This part carries the tyre of a robotic mower's driven rear wheel and joins it to the shaft. Positions run outward along the axle from the shaft's shoulder.

- Shaft: 12 mm, with two flats 9 mm apart from 4 mm to its end at 23.6 mm. An M6 screw with an 18 mm washer holds the wheel.
- Tyre: rubber, 177 mm bore, from -21 to +29 mm. It must not creep round; its bore can be grooved to suit.
- A trim cover closes on the tyre's outer side at 29 mm. Its four posts, for 2.9 mm screws on a 124 mm circle, end at 25 mm. The screws come from the inside.
- A small centre cap stands on the hub at 23.5 mm, 27 mm across.
- The fixed bearing housing ends at -2.5 mm, inside the wheel.
- Loads: 6 N m, and 140 N if the machine lands on one wheel.
- Wet grass, mud and sun. 8,000 a year.

The wheel needs a stiff drum, a hub that holds 6 N m and a hollow back for the bearing housing. One moulding in glass-filled PP gives all three, and PP doesn't mind water. Sun makes plain PP brittle, so the grade must be black and UV-stabilised.

The drum is about 3 mm thick and tapers 0.6 degrees, so it leaves the mould and the tyre slides on from outside, up to a flange 3.5 mm high. Ten ribs, 4 mm wide at the flange and 2.8 mm at their outer ends, turn the tyre.

A 3 mm dish joins drum and hub. Eight ribs behind it stiffen it, and they leave the four cover screws free.

The bore has two flats 9.1 mm apart over 19 mm. At 6 N m the pressure at their edges is 6,000 / (2 × 19 × 4² / 3) = 30 MPa, which the filled plastic bears. The hub ends 0.1 mm short of the shaft, so the washer clamps onto steel and the plastic can't creep under the screw. The fine grooves in the dish are decoration.

The part in CadQuery (millimetres):

```python
"""Wheel rim. z runs outward along the axle, and the shaft's shoulder lies at z = 208 (HUB_IN)."""

import math
import cadquery as cq

WALL = 3
SMALL_CLEAR = 3.3
DRUM_R = 88.5
TYRE_IN = 187
TYRE_OUT = 237
DISH, COVER_SCREW_R = 233, 62
DISH_LINES, DISH_LINKS = (62, 69, 76), [(-14, 0), (-7, 1), (0, 0), (7, 1), (14, 0)]  # fine grooves in four fields of the dish, between the cover's posts: radii of the arcs; angle and row of the links
SHAFT_D = 12
SHAFT_FLAT = 9
HUB_IN = 208
HUB_OUT = 231.5


def tan(degrees):
    return math.tan(math.radians(degrees))


def drafted(length, width, x, z0, z1, draft):
    """A prism that has the outline at z0 and narrows toward z1."""
    narrowing = 2 * abs(z1 - z0) * tan(draft)
    return (
        cq.Workplane("XY", origin=(x, 0, z0))
        .rect(length, width)
        .workplane(offset=z1 - z0)
        .rect(length - narrowing, width - narrowing)
        .loft(ruled=True)
    )


def turned(profile, angle=360):
    """The solid that a profile of (radius, z) sweeps round the z axis."""
    return cq.Workplane("XZ").polyline(profile).close().revolve(angle, (0, 0, 0), (0, 1, 0))


def about_axle(body, angle):
    return body.rotate((0, 0, 0), (0, 0, 1), angle)


def drum_r(z):
    return DRUM_R - (z - TYRE_IN) * tan(0.6)


def dish_lines():
    section, pitch = [(-0.3, -0.4), (0.3, -0.4), (0.5, 0.2), (-0.5, 0.2)], DISH_LINES[1] - DISH_LINES[0]
    lines = cq.Workplane("XY")
    for r in DISH_LINES:
        arc = turned([(r + s, DISH + h) for s, h in section], 42)
        lines = lines.add(about_axle(arc, -21))
    for a, row in DISH_LINKS:
        link = (
            cq.Workplane("YZ", origin=(DISH_LINES[row], 0, 0))
            .polyline([(s, DISH + h) for s, h in section])
            .close()
            .extrude(pitch)
        )
        lines = lines.add(about_axle(link, a))
    return lines.combine()


seat, flat = HUB_OUT, (SHAFT_D + SHAFT_FLAT) / 2 + 0.1
bore = SHAFT_D + 0.1

rim = turned([
    (DRUM_R + 3.5, TYRE_IN - 2.5), (DRUM_R + 3.5, TYRE_IN), (DRUM_R, TYRE_IN), (drum_r(TYRE_OUT), TYRE_OUT),
    (82, TYRE_OUT), (78, DISH), (16, DISH), (14.5, seat), (0, seat), (0, DISH - WALL - 1),
    (15.5, DISH - WALL - 1), (17, DISH - WALL), (79.3, DISH - WALL), (83.3, TYRE_OUT - WALL),
    (drum_r(TYRE_OUT) - WALL, TYRE_OUT - WALL), (DRUM_R - WALL + 0.1, TYRE_IN - 2.5),
])

hub_h = DISH - WALL - HUB_IN
rim = rim.union(turned([(0, HUB_IN), (8.8, HUB_IN), (8.8 + hub_h * tan(0.6), DISH - WALL), (0, DISH - WALL)]))

# Ribs on the rim's drum that turn the tyre.
tyre_key = drafted(4, 4, DRUM_R + 0.3, TYRE_IN - 0.5, TYRE_OUT - 2, 0.7)
for k in range(10):
    rim = rim.union(about_axle(tyre_key, k * 36))

under_dish = turned([
    (0, HUB_IN), (DRUM_R, HUB_IN), (DRUM_R, TYRE_OUT - 1.5), (82.6, TYRE_OUT - 1.5), (78, DISH - 2), (0, DISH - 2),
])
rib = drafted(DRUM_R - 2 - 8, 2.4, (DRUM_R - 2 + 8) / 2, TYRE_OUT, HUB_IN + 5, 0.6)
for a in range(0, 360, 30):
    if a % 90:
        rim = rim.union(about_axle(rib, a).intersect(under_dish))

shaft_hole = (
    cq.Workplane("XY", origin=(0, 0, HUB_IN))
    .circle(bore / 2)
    .extrude(DISH - HUB_IN)
    .intersect(
        cq.Workplane("XY", origin=(0, 0, HUB_IN - 1))
        .rect(2 * bore, 2 * flat - bore)
        .extrude(DISH - HUB_IN + 2)
    )
)
shaft_entry = cq.Workplane("XY", origin=(0, 0, HUB_IN - 1)).circle(bore / 2).extrude(5.5)
cover_screws = (
    cq.Workplane("XY", origin=(0, 0, DISH - 5))
    .polarArray(COVER_SCREW_R, 0, 360, 4)
    .circle(SMALL_CLEAR / 2)
    .extrude(6)
)
rim = rim.cut(shaft_entry).cut(shaft_hole).cut(cover_screws)

lines = dish_lines()
for a in range(45, 360, 90):
    rim = rim.cut(about_axle(lines, a))

result = rim
```
